This is the pressing arm of a hand toggle clamp. It turns on a 4.9 mm rivet, and a second one 11.8 mm straight above drives it; both pass through a heel that works in a 4.05 mm gap. An M6 screw must slide along the arm from about 25 to 58 mm ahead of the pivots and be clamped anywhere by nuts and washers above and below. The screw has 40.5 mm of thread. Nuts and washers use 13.4 mm of it, and 11 mm must remain for height setting. The work pushes the screw up with 880 N at 25 mm or 380 N at 58 mm, which puts 2.05 kN on the upper rivet, pushing the arm forward. When open, the handle rests on the arm's top edge, 5.5 mm above the upper rivet. We need 200,000 a year for oily, dusty workshops.

A sliding screw needs a long slot, and the heel must be thin. One folded strip gives both. I stamp it from 2 mm S355, fold it round at the nose and zinc plate it. The walls stand 6.6 mm apart for the M6 screw, then step together at 28° into a double heel that fills the 4.05 mm gap, with 0.05 mm left for the zinc.

The thread leaves room for 16 mm of depth, and I use 13. Behind the step, 380 N at 58 mm gives 380 × 43.5 = 16.5 N m, or about 147 MPa in the two walls. The step adds local bending, so its inside radii are 8 mm at the heel and 4 mm at the slot. A 6 mm radius leads the lower edge into the heel.

The rivet holes are 5 mm, which leaves 0.1 mm to turn. Each is offset 0.05 mm, the upper to the rear and the lower to the front, so that the arm is level once the load has taken up the play.

The part in FreeCAD (millimetres):

```python
"""Bar."""

import FreeCAD as App
import Part
from FreeCAD import Vector
from math import acos, atan2, cos, pi, radians, sin, tan

T = 2
SEAM = 0.05  # room for the zinc in a stack that the rivets close
BIG = 40  # past any outline that trims a form
HEEL = 11.8
EAR_R = 5.5
PIVOT_D, PIVOT_PLAY = 5, 0.1  # bar and links alone have play; the rivets are fast in base and handle
TAKE_UP = PIVOT_PLAY / 2  # the holes of bar and links are set off against the load, so that the bar is level when it clamps
BAR_L, BAR_H, SLOT = 63, 13, 6.6  # the slot has the width of an M6 clearance hole
NOSE_X = -BAR_L + T + SLOT / 2
JOGGLE_X, JOGGLE_ANGLE, JOGGLE_R = -18.5, 28, (8, 4)  # inside radii at heel and slot; gentle, as the bar's stress is greatest here
JOGGLE_L = (SLOT - SEAM) / 2 / tan(radians(JOGGLE_ANGLE))
THROAT_X, THROAT_R = -14.5, 6


def belt(*wheels):
    """The face inside a line that runs anticlockwise round circles (x, y, r); r < 0 is a hollow, r = 0 a corner."""
    following = wheels[1:] + wheels[:1]
    runs = []
    for (px, py, r), (qx, qy, s) in zip(wheels, following):
        p, q = Vector(px, py, 0), Vector(qx, qy, 0)
        angle = atan2(qy - py, qx - px) - acos((r - s) / (q - p).Length)
        out = Vector(cos(angle), sin(angle), 0)
        runs.append((p + out * r, q + out * s, angle))
    edges = []
    for (a, b, start), (c, _, end), (x, y, r) in zip(runs, runs[1:] + runs[:1], following):
        edges.append(Part.LineSegment(a, b).toShape())
        if r != 0:
            middle = start + (end - start) % (2 * pi if r > 0 else -2 * pi) / 2
            edges.append(Part.Arc(b, Vector(x + r * cos(middle), y + r * sin(middle), 0), c).toShape())
    return Part.Face(Part.Wire(edges))


def thicken(face):
    """The face extruded by BIG to both sides."""
    return face.translated(Vector(0, 0, -BIG)).extrude(Vector(0, 0, 2 * BIG))


def bar_side(length=BAR_L):
    low = EAR_R - BAR_H
    side = thicken(belt((-length, EAR_R, 0), (-length, low, 0), (THROAT_X, low - THROAT_R, -THROAT_R), (0, -HEEL, EAR_R), (0, 0, EAR_R)))
    for x, y in (TAKE_UP, 0), (-TAKE_UP, -HEEL):
        side = side.cut(Part.makeCylinder(PIVOT_D / 2, 2 * BIG, Vector(x, y, -BIG)))
    return side.rotated(Vector(0, 0, 0), Vector(1, 0, 0), 90)


wide, narrow = (SLOT + T) / 2, (SEAM + T) / 2
heel_r, slot_r = [r + T / 2 for r in JOGGLE_R]
bend = tan(radians(JOGGLE_ANGLE / 2))
heel_x, heel_y = JOGGLE_X + heel_r * bend, narrow + heel_r
slot_x, slot_y = JOGGLE_X - JOGGLE_L - slot_r * bend, wide - slot_r


def outline(offset):
    """The face inside the strip's centre line, moved outwards by offset."""
    return belt(
        (BIG, -narrow - offset, 0),
        (BIG, narrow + offset, 0),
        (heel_x, heel_y, offset - heel_r),
        (slot_x, slot_y, offset + slot_r),
        (NOSE_X, 0, offset + wide),
        (slot_x, -slot_y, offset + slot_r),
        (heel_x, -heel_y, offset - heel_r),
    )


# one strip, folded round at the nose and stepped together into the heel
strip = thicken(outline(T / 2)).cut(thicken(outline(-T / 2)))
bar = strip.common(bar_side(BAR_L + T))

result = bar
Part.show(result)
```
